Floor of a control cabinet above a robot. Positions (x right, y back) are from the middle of the base's front, in mm.

- Fits inside 1.2 mm walls: outside x ±180, y −200 to 300, front corners bevelled by 18.
- Lies on 35 mm beams at x ±160, with M4 threads at y −128, 70, 230, true to 0.5.
- Clears 12 mm washers at x ±160, y −150, −16, 34.
- M6 screws below, to be reached and withdrawn: (−87, −66), (−27, −58), (33, −159), (−4, −112), (54, −9), (31, −65).
- Leads in 22 mm grommets: (−55, −28), (−15, −151), (71, −55), (0, −78), (123, −24).
- Earth stud from below at (−160, 110), its lug pointing back.
- Carries 6.6 kg at (±143, 3) and (±143, 277); a circuit board at x 89 and 135, y −151 and −45; an earth point.
- 200 a year.

This is a flat panel with many holes, which a laser cuts in one go: 1.5 mm sheet steel, without a bend, welded into the walls and coated with them.

The sheet can stay thin because the 6.6 kg stands at x ±143, right at the beams' inner edges (142.5 mm), so it hardly bends the floor. Spacers and an earth stud are pressed into nine round holes, which saves loose nuts under the floor.

The six M4 holes are 5 mm, to take up the weldment's error. The washers below stand in 16 mm holes. Six 13 mm holes let the 10 mm heads of the M6 screws out, so a drive can be changed with the cabinet in place; they are plugged in use.

The frame's earth stud comes up through a slot of 44 x 16 mm, long enough for its lug and the wire behind it.

The model, in build123d:

```python
"""Cabinet floor."""

from collections import namedtuple
from math import cos, radians, sin, tan
from build123d import *

UP = (0, 0, 1)
DOWN = (0, 0, -1)
SIDES = (-1, 1)
PITCH = {2: 0.4, 3: 0.5, 4: 0.7, 5: 0.8, 6: 1.0}
DRILL_POINT = 118
TAP_RUNOUT = 3
REAM_STOCK = 0.2
REAM_RUNOUT = 0.6
Bore = namedtuple("Bore", "kind at along d depth blind mouth sunk")


def drilled(spots, along, d, depth, blind=False):
    return [Bore("drill", at, along, d, depth, blind, 0, 0) for at in spots]


def roomy(spots, along, size, depth):
    """Clearance holes that take up a weldment's error of 0.5."""
    return drilled(spots, along, size + 1, depth)


def level(spots, z):
    """Points (x, y) at the height z."""
    return [(x, y, z) for x, y in spots]


def corners(x, y, centre=(0, 0)):
    return [(centre[0] + i * x, centre[1] + j * y) for i in SIDES for j in SIDES]


HALF = 180
SKIN = 2.5
INNER = HALF - SKIN
PLATE_Z, PLATE_T = 530, 10
BEAM_Z, BEAM = PLATE_Z + PLATE_T, 35
BEAM_X = INNER - BEAM / 2
FLOOR_Z = BEAM_Z + BEAM
CABINET_FRONT, CABINET_BACK, BEVEL = -200, 300, 18
DUCT_HOLE = 22
CENTRE = (0, -78)
SHOULDER_R = 54
HEADINGS = (188, 308, 68)  # left, front right and rear arm
PLATE_SCREW_Y = (-150, -16, 34)  # the screws on the beams, whose washers the floor clears
HUB_WAY = (48, -57)
BRACKET_Z = (14, 34)
BRACKET_MID = sum(BRACKET_Z) / 2
BRACKET_SCREW_X = 30


def about_centre(spots, z):
    """Points given along and across an arm, at all three arms."""
    return [(CENTRE[0] + x * cos(radians(a)) - y * sin(radians(a)), CENTRE[1] + x * sin(radians(a)) + y * cos(radians(a)), z) for a in HEADINGS for x, y in spots]


HANGER_SPOTS = [(SHOULDER_R + s * BRACKET_SCREW_X, -BRACKET_MID) for s in SIDES]
WALL = 1.2
WALL_R = 1.5
FLOOR_T = 1.5
FLOOR_SCREW_Y = (-128, 70, 230)
FLOOR_SCREWS = [(s * BEAM_X, y) for s in SIDES for y in FLOOR_SCREW_Y]
ACCESS_D, PLATE_ACCESS_D = 13, 16  # a key's way down to the screws of the drives, and room for the heads of the robot plate's
AIR_WAY_AT = (123, -24)
FLOOR_WAYS = [p[:2] for p in about_centre([HUB_WAY], 0)] + [CENTRE, AIR_WAY_AT]
EARTH_AT = (-125, -125)
FRAME_EARTH_AT = (-BEAM_X, 110)
BOND_WINDOW = (16, 44)
STANDOFF_D = {3: 4.2, 4: 7.1}
CHASSIS_HALF = 150
CHASSIS_Y = (-4, 284)
CHASSIS_SPOTS = [(s * (CHASSIS_HALF - 7), y) for s in SIDES for y in (CHASSIS_Y[0] + 7, CHASSIS_Y[1] - 7)]
IO_AT = (112, -98)
IO_SPOTS = corners(23, 53)
PLATE_SCREW_SPOTS = [(s * BEAM_X, y) for s in SIDES for y in PLATE_SCREW_Y]
FLOOR_HOLES = roomy(level(FLOOR_SCREWS, FLOOR_Z + FLOOR_T), DOWN, 4, FLOOR_T)
ACCESS_HOLES = drilled(about_centre(HANGER_SPOTS, FLOOR_Z), UP, ACCESS_D, FLOOR_T) + drilled(level(PLATE_SCREW_SPOTS, FLOOR_Z), UP, PLATE_ACCESS_D, FLOOR_T)
IO_POSTS = [(IO_AT[0] + x, IO_AT[1] + y) for x, y in IO_SPOTS]
CLINCH_HOLES = [h for spots, d in ((CHASSIS_SPOTS, STANDOFF_D[4]), (IO_POSTS, STANDOFF_D[3]), ([EARTH_AT], 4)) for h in drilled(level(spots, FLOOR_Z + FLOOR_T), DOWN, d, FLOOR_T)]


def outline(points):
    """A face from its corners, (x, y) or (x, y, radius)."""
    spots, ends = [Vector(p[0], p[1]) for p in points], []
    for k, p in enumerate(points):
        here, radius = spots[k], p[2] if len(p) > 2 else 0
        a, b = (spots[k - 1] - here).normalized(), (spots[(k + 1) % len(spots)] - here).normalized()
        half = radians(a.get_angle(b)) / 2
        reach = radius / tan(half)
        ends.append((here + a * reach, here + (a + b).normalized() * (radius / sin(half) - radius) if radius else None, here + b * reach))
    edges = []
    for (start, middle, end), following in zip(ends, ends[1:] + ends[:1]):
        edges += [Edge.make_three_point_arc(start, middle, end)] if middle is not None else []
        edges += [Edge.make_line(end, following[0])] if (end - following[0]).length > 1e-6 else []
    face = Face(Wire(edges))
    return face if face.normal_at().Z > 0 else -face


def beside(path, distance):
    """The corners of an open path, moved to its left."""
    spots = [Vector(p[0], p[1]) for p in path]
    normals = [Vector(0, 0, 1).cross(b - a).normalized() for a, b in zip(spots, spots[1:])]
    return [tuple(p + (a + b) * (distance / (1 + a.dot(b))))[:2] for p, a, b in zip(spots, normals[:1] + normals, normals + normals[-1:])]


def pilot(hole):
    """Diameter and depth of the drill that goes first."""
    if hole.kind == "tap":
        return round(hole.d - PITCH[hole.d], 2), hole.depth + TAP_RUNOUT * PITCH[hole.d] * hole.blind
    if hole.kind == "ream":
        return round(hole.d - REAM_STOCK, 1) if hole.d <= 13 else hole.d - 0.25, hole.depth + REAM_RUNOUT * hole.blind
    return hole.d, hole.depth


def bore(holes):
    """Cuts a table of holes into the part being built."""
    cutters = []
    for hole in holes:
        r, (first, deep) = hole.d / 2, pilot(hole)
        side = [(hole.mouth / 2, 0), *([(hole.mouth / 2, hole.sunk), (r, hole.sunk)] if hole.sunk else [(r, hole.mouth / 2 - r)])] if hole.mouth else [(r, 0)]
        side += [(r, hole.depth)] + ([(first / 2, hole.depth), (first / 2, deep)] if deep > hole.depth else [])
        tip = deep + first / 2 / tan(radians(DRILL_POINT / 2)) * hole.blind
        section = Face(Wire.make_polygon([(x, 0, z) for x, z in [(0, 0), *side, (0, tip)]]))
        cutters.append(Plane(hole.at, z_dir=hole.along) * Solid.revolve(section, 360, Axis.Z))
    add(cutters, mode=Mode.SUBTRACT)


CABINET_PLAN = [(-HALF, CABINET_BACK), (-HALF, CABINET_FRONT + BEVEL), (BEVEL - HALF, CABINET_FRONT), (HALF - BEVEL, CABINET_FRONT), (HALF, CABINET_FRONT + BEVEL), (HALF, CABINET_BACK)]


def cabinet_outline(inset, radius):
    """The cabinet's plan, that far inside its outer faces."""
    spots = beside(CABINET_PLAN, inset)
    return outline([(x, min(y, CABINET_BACK - inset), radius) for x, y in spots])


with BuildPart() as part:
    with BuildSketch(Plane.XY.offset(FLOOR_Z)):
        add(cabinet_outline(WALL, WALL_R))
        with Locations(*FLOOR_WAYS):
            Circle(DUCT_HOLE / 2, mode=Mode.SUBTRACT)
        with Locations((FRAME_EARTH_AT[0], FRAME_EARTH_AT[1] + (BOND_WINDOW[1] - BOND_WINDOW[0]) / 2)):
            SlotOverall(*BOND_WINDOW[::-1], rotation=90, mode=Mode.SUBTRACT)
    extrude(amount=FLOOR_T)
    bore(FLOOR_HOLES + ACCESS_HOLES + CLINCH_HOLES)

result = part.part
```
